Cover for the electronics on top of a quadcopter. Datum: centre of the deck's top face, nose toward -x, z up.

- Deck: 144 square, corners cut by 20.
- Four posts carry the cover, at (24, 58), (24, -58), (-24, 58) and (-30, -58). Their shoulders are at z = 19.5, with M3 studs 6 long above. The posts snap into the deck, so the cover pulls off by hand.
- Contents: x = -103 to 86; up to 53 to each side at a height of 6, and up to 36 at 11; leads near the middle up to 33 high.
- Rotors sweep circles of 152.5 radius about (±205, ±205), their blades about 20 above the deck. Stay 10 clear in plan.
- Speed controllers underneath give off heat.
- A 2.4 GHz aerial lies inside and must not be screened.
- Light, and able to take knocks on its rim.
- 3,000 a year, dry weather.

The aerial rules out metal and carbon. ABS is tough, lets radio through and moulds well at 1.5 thick. Thermoforming would suit a plain shell, but the bosses would have to be glued in.

The shell is 233 long, 186 wide and 61 high. Its rim hangs 0.5 below the deck's top face, outside the plate. The rear corners pass 17 from the rotor circles.

Four bosses, 8 across, come down from the roof to the posts' shoulders. Their 4 mm holes take brass inserts for the studs. Bosses and skirt are drafted to leave the mould upward.

An upright lip of 5 stiffens the rim. Where it meets the flanks the inside is rounded to R1.5, because a knock there would start a crack in a sharp corner.

Six slots, 2 wide, and a small triangle in the nose let air through. They are cut straight up, so core and cavity shut off in them and no slide is needed. A raised spine runs along the top.

CAD program (FreeCAD, mm):

```python
"""Canopy. Drawn with z = 0 at its rim, 0.5 below the deck's top face; x and y are the deck's. PLATE_Z, FLOOR_Z, ROOF_Z, DECK_Z, CANOPY_Z and POST_Z are heights above the ground."""

import math
import FreeCAD as App
import Part
from FreeCAD import Vector

DRAFT = 1  # of the mouldings, degrees
PLATE_Z, PLATE_T, GAP = 200, 1.5, 21
FLOOR_Z = PLATE_Z + PLATE_T  # top of the lower plate
ROOF_Z = FLOOR_Z + GAP  # underside of the upper plate
DECK_Z = ROOF_Z + PLATE_T
INSERT_M3 = (4, 4)
CANOPY_Z, CANOPY_T = 223.5, 1.5
RIM_NOSE, RIM_FRONT, RIM_WIDE, RIM_BEND, RIM_REAR, RIM_TAIL = -125, (-73, 75), (54, 93), (88, 81), (110, 57), 118
RIM_R = (45, 8, 25)  # at the nose, the front corners and the flanks
LIP, BROW_R = 5, 12  # upright edge; blend between nose and roof
COVE_R = 1.5  # inside, between lip and flanks, where a knock on the rim would start a crack
VAULT = [(-124, 26, 66, 41), (-71, 44, 77, 52), (-35, 51.5, 86, 66), (0, 55.5, 102, 88), (35, 57, 116, 106), (70, 52, 120, 112), (95, 40, 120, 112), (112.5, 19, 118, 112), (123, -8, 116, 112)]  # x, crown, half axes across and up
NOSE = [(-2, -3), (0, LIP), (7, 15), (22, 26), (44, 38), (67, 48), (107, 62)]  # how far the nose leans back, at what height
NOSE_X, NOSE_BLUNT = -115.5, (0.44, 1.1)  # its point; how its V flattens and its radius grows as it leans back
FLANK, FLANK_R = [(-100, 72.5, 0.2), (60, 95, 1.05), (135, 62, 0.8)], 120  # x, y at the lip, lean
SPINE = [(-60, 41), (-16, 57), (33, 61), (76, 54.5), (109, 23)]  # x, top
SPINE_SECTION = [(4, 1.2), (8, 3.5), (13, 5.4), (20, 7.4)]  # half width, drop from its top: it flares into the roof
GRILLE_X, GRILLE_PITCH, GRILLE_W, GRILLE_L, GRILLE_SLOTS = -66, 4, 2, (46, 19), 6
GRILLE_TIP = (-89, -96, 15)  # triangular vent: base, point, width
POSTS = [(24, 58), (24, -58), (-24, 58), (-30, -58)]  # one stands out of line, so that the canopy fits nose forward only
POST_L = 18
BOSS_D = 8
DECK_GROMMET = (4, 6, 9, 1.5)  # bore, the plate's hole, flanges, their thickness
POST_Z = DECK_Z + DECK_GROMMET[3] + POST_L
SIDES = (1, -1)


def slope(degrees):
    return math.tan(math.radians(degrees))


def spline(points):
    curve = Part.BSplineCurve()
    curve.interpolate(points)
    return curve.toShape()


def rounded(before, corner, after, r):
    """Start, middle and end of the arc that rounds a corner."""
    a, b = (before - corner).normalize(), (after - corner).normalize()
    half = a.getAngle(b) / 2
    reach = r / math.tan(half)
    return corner + a * reach, corner + (a + b).normalize() * (r / math.sin(half) - r), corner + b * reach


def outline(pieces):
    """A closed wire: single points and three-point arcs, joined by straight lines."""
    edges = []
    for k, piece in enumerate(pieces):
        last = pieces[k - 1][-1]
        if last.distanceToPoint(piece[0]) > 1e-6:
            edges.append(Part.LineSegment(last, piece[0]).toShape())
        if len(piece) == 3:
            edges.append(Part.Arc(*piece).toShape())
    return Part.Wire(edges)


def stations(points, wall, count):
    """Evenly spaced (x, z) on a curve through the points, moved inward by the wall."""
    curve = spline([Vector(x, z, 0) for x, z in points])
    places = []
    for k in range(count):
        u = curve.getParameterByLength(curve.Length * (k / (count - 1)))
        p, t = curve.valueAt(u), curve.tangentAt(u)
        places.append((p.x + wall * t.y, p.y - wall * t.x))
    return places


def point_at_x(curve, x):
    """The point at x on a curve along which x grows."""
    first, last = curve.ParameterRange
    for _ in range(60):
        middle = (first + last) / 2
        if curve.valueAt(middle).x < x:
            first = middle
        else:
            last = middle
    return curve.valueAt((first + last) / 2)


def vault(wall):
    """The roof: half ellipses across the body along its crown line."""
    sizes = spline([Vector(x, wide, high) for x, _, wide, high in VAULT])
    sections = []
    for x, z in stations([row[:2] for row in VAULT], wall, 17):
        size = point_at_x(sizes, min(max(x, VAULT[0][0] + 1), VAULT[-1][0] - 1))
        wide, high = size.y, size.z
        center = Vector(x, 0, z - high + wall)
        right, left = center + Vector(0, wide - wall, 0), center - Vector(0, wide - wall, 0)
        ellipse = Part.Ellipse(right, center + Vector(0, 0, high - wall), center)
        arc = Part.ArcOfEllipse(ellipse, 0, math.pi)
        sections.append(Part.Wire([arc.toShape(), Part.LineSegment(left, right).toShape()]))
    return Part.makeLoft(sections, True, False, False, 8)


def nose(wall):
    """The V of the bow, which leans back and grows blunter as it rises."""
    half = RIM_FRONT[1]
    sections = []
    for back, z in stations(NOSE, wall, 10):
        run, r = RIM_FRONT[0] - RIM_NOSE - NOSE_BLUNT[0] * back, RIM_R[0] + NOSE_BLUNT[1] * back
        x = NOSE_X + back + wall / 8 - r * (math.hypot(1, run / half) - 1)
        tip = Vector(x, 0, z)
        right, left = Vector(x + 2 * run, -2 * half, z), Vector(x + 2 * run, 2 * half, z)
        sections.append(outline([
            rounded(left, tip, right, r),
            (right,),
            (Vector(x + 300, -2 * half, z),),
            (Vector(x + 300, 2 * half, z),),
            (left,),
        ]))
    return Part.makeLoft(sections, True, False, False, 8)


def flank(wall, side):
    """What is cut away for one slanted flank."""
    sections = []
    for z in (-2, 70):
        line = [Vector(x, side * (y - wall * math.hypot(1, lean) - (z - LIP) * lean), z) for x, y, lean in FLANK]
        sections.append(outline([
            (line[0],),
            rounded(*line, FLANK_R),
            (line[2],),
            (Vector(line[2].x, side * 200, z),),
            (Vector(line[0].x, side * 200, z),),
        ]))
    return Part.makeLoft(sections, True, True)


def rim(inward, z):
    """The canopy's plan at a height."""
    flip = lambda p: Vector(p.x, -p.y, p.z)
    up = Vector(0, 0, 1)
    tip, tail = Vector(RIM_NOSE, 0, 0), Vector(RIM_TAIL, 0, 0)
    front, wide, bend, rear = [Vector(x, y, 0) for x, y in (RIM_FRONT, RIM_WIDE, RIM_BEND, RIM_REAR)]
    quarter, stern = Part.Circle(wide, bend, rear), Part.Circle(rear, tail, flip(rear))

    # outward normals of the straight sides
    bow_n = up.cross(front - tip).normalize()
    side_n = up.cross(wide - front).normalize()

    # centres of the rounded corners
    tip_c = tip - (bow_n + flip(bow_n)) * (RIM_R[0] / (1 + bow_n.dot(flip(bow_n))))
    front_c = front - (bow_n + side_n) * (RIM_R[1] / (1 + bow_n.dot(side_n)))
    r = RIM_R[2]
    a, b = quarter.Radius - r, stern.Radius - r
    rise = (wide - quarter.Center).dot(side_n) - r
    wide_c = quarter.Center + side_n * rise + side_n.cross(up) * math.sqrt(a**2 - rise**2)
    toward = stern.Center - quarter.Center
    gap = toward.Length
    toward.normalize()
    along = (a**2 - b**2 + gap**2) / (2 * gap)
    rear_c = quarter.Center + toward * along + toward.cross(up) * math.sqrt(a**2 - along**2)

    # centre, radius, normals at both ends
    wide_n = (wide_c - quarter.Center).normalize()
    rear_n = (rear_c - quarter.Center).normalize()
    stern_n = (rear_c - stern.Center).normalize()
    half = [
        (front_c, RIM_R[1], bow_n, side_n),
        (wide_c, r, side_n, wide_n),
        (quarter.Center, quarter.Radius, wide_n, rear_n),
        (rear_c, r, rear_n, stern_n),
    ]
    arcs = [(tip_c, RIM_R[0], flip(bow_n), bow_n)] + half
    arcs.append((stern.Center, stern.Radius, stern_n, flip(stern_n)))
    arcs += [(flip(c), radius, flip(end), flip(start)) for c, radius, start, end in half[::-1]]
    return outline([
        [c + n * (radius - inward) + Vector(0, 0, z) for n in (start, (start + end).normalize(), end)]
        for c, radius, start, end in arcs
    ])


def middle(edge):
    return edge.valueAt(edge.getParameterByLength(edge.Length / 2))


def crease(solid, *bodies):
    """The solid's edges along which the skins of these bodies meet."""
    return [e for e in solid.Edges if all(body.Shells[0].distToShape(Part.Vertex(middle(e)))[0] < 0.01 for body in bodies)]


def canopy_body(wall):
    """The canopy as a solid; with a wall, the room inside it."""
    low, high = -1 if wall else 0, 80
    roof, bow, flanks = vault(wall), nose(wall), [flank(wall, side) for side in SIDES]
    part = roof.common(bow)
    part = part.common(Part.makeBox(400, 400, 200, Vector(-200, -200, low - 0.5)))
    brow = [e for e in crease(part, roof, bow) if middle(e).z > LIP and middle(e).x < 0]
    part = part.makeFillet(BROW_R - wall, brow)
    skirt = Part.makeLoft([rim(wall + 0.1 + z * slope(2 * DRAFT), z) for z in (low, high)], True, True)
    part = part.common(skirt)
    for cut in flanks:
        part = part.cut(cut)
    if wall:
        part = part.makeFillet(COVE_R, [e for cut in flanks for e in crease(part, skirt, cut)])

    path = spline([Vector(x, 0, z) for x, z in stations(SPINE, wall, 9)])
    start, along = path.valueAt(path.FirstParameter), path.tangentAt(path.FirstParameter)
    across = Vector(0, 1, 0)
    up = along.cross(across)
    section = [(-y, -drop) for y, drop in SPINE_SECTION[::-1]] + [(0, 0)] + [(y, -drop) for y, drop in SPINE_SECTION]
    points = [start + across * y + up * z for y, z in section]
    keel = start - up * (2 * SPINE_SECTION[-1][1])
    profile = Part.Wire([
        spline(points),
        Part.LineSegment(points[-1], keel).toShape(),
        Part.LineSegment(keel, points[0]).toShape(),
    ])
    spine = Part.Wire([path]).makePipeShell([profile], True, False)
    return part.fuse(spine).removeSplitter()


def canopy_vents():
    """Six slots that shorten toward the nose, and the triangle at their tip."""
    z, r = 12, GRILLE_W / 2
    tip = [Vector(GRILLE_TIP[0], GRILLE_TIP[2] / 2, z), Vector(GRILLE_TIP[1], 0, z), Vector(GRILLE_TIP[0], -GRILLE_TIP[2] / 2, z)]
    wires = [outline([rounded(tip[k - 1], tip[k], tip[k - 2], r) for k in range(3)])]
    for k in range(GRILLE_SLOTS):
        x = GRILLE_X - k * GRILLE_PITCH
        y = (GRILLE_L[0] + (GRILLE_L[1] - GRILLE_L[0]) * k / (GRILLE_SLOTS - 1)) / 2 - r
        wires.append(outline([
            (Vector(x + r, y, z), Vector(x, y + r, z), Vector(x - r, y, z)),
            (Vector(x - r, -y, z), Vector(x, -y - r, z), Vector(x + r, -y, z)),
        ]))
    return Part.makeCompound([Part.Face(wire).extrude(Vector(0, 0, 40)) for wire in wires])


def canopy_bosses():
    """Four hollow bosses for the posts' inserts, from the roof down."""
    bosses = []
    for x, y in POSTS:
        base = Vector(x, y, POST_Z - CANOPY_Z)
        boss = Part.makeCone(BOSS_D / 2, BOSS_D / 2 + 40 * slope(DRAFT), 40, base)
        boss = boss.cut(Part.makeCone(INSERT_M3[0] / 2, INSERT_M3[0] / 2 - 40 * slope(DRAFT / 2), 40, base))
        bosses.append(boss.cut(Part.makeCylinder(INSERT_M3[0] / 2, INSERT_M3[1], base)))
    return Part.makeCompound(bosses)


def canopy_room():
    return canopy_body(CANOPY_T).cut(canopy_bosses())


result = canopy_body(0).cut(canopy_room()).cut(canopy_vents())
Part.show(result)
```
